A pool robot with a sealed battery box is too buoyant to grip the floor, and four equal weights low in its flooded hull correct this; that makes 120,000 a year. Each must pull down with at least 1.2 N under water. It lies on a 3 mm plastic floor, over a 5.5 mm hole through which it is held from below. Around that hole the free space is 47 mm long, 51 mm wide and 12.5 mm high. The water is chlorinated or salt, and owners will not accept rust stains on a pool liner.

In so low a space the weight must be dense, and it stays wet for years without a coating that could chip. That leaves 316 stainless. Plain steel would weigh nearly the same but stain the liner.

A round disc is the cheapest form to repeat 120,000 times: a slug sawn from bar, faced, drilled and tapped. At 45 mm across and 12 mm thick it has 18.8 cm³. Less the water that it displaces, this gives 18.8 × 7.0 g = 132 g, or 1.3 N. At 40 mm across it would give only 1.0 N, which is too little. The disc leaves 0.5 mm above it and about 1 mm at the tighter sides.

An M5 thread runs right through the middle, so one screw from below holds the disc and either face can lie down. Both rims have a 0.5 mm chamfer, which takes the sharp edge off the plastic floor and the fitter's hands.

The model, in CadQuery:

```python
"""Ballast."""

import cadquery as cq

BALLAST_D = 45
BALLAST_T = 12

result = (
    cq.Workplane("XY")
    .circle(BALLAST_D / 2)
    .circle(2.5)
    .extrude(BALLAST_T)
    .edges("%CIRCLE")
    .edges(cq.selectors.RadiusNthSelector(-1))
    .chamfer(0.5)
)
```
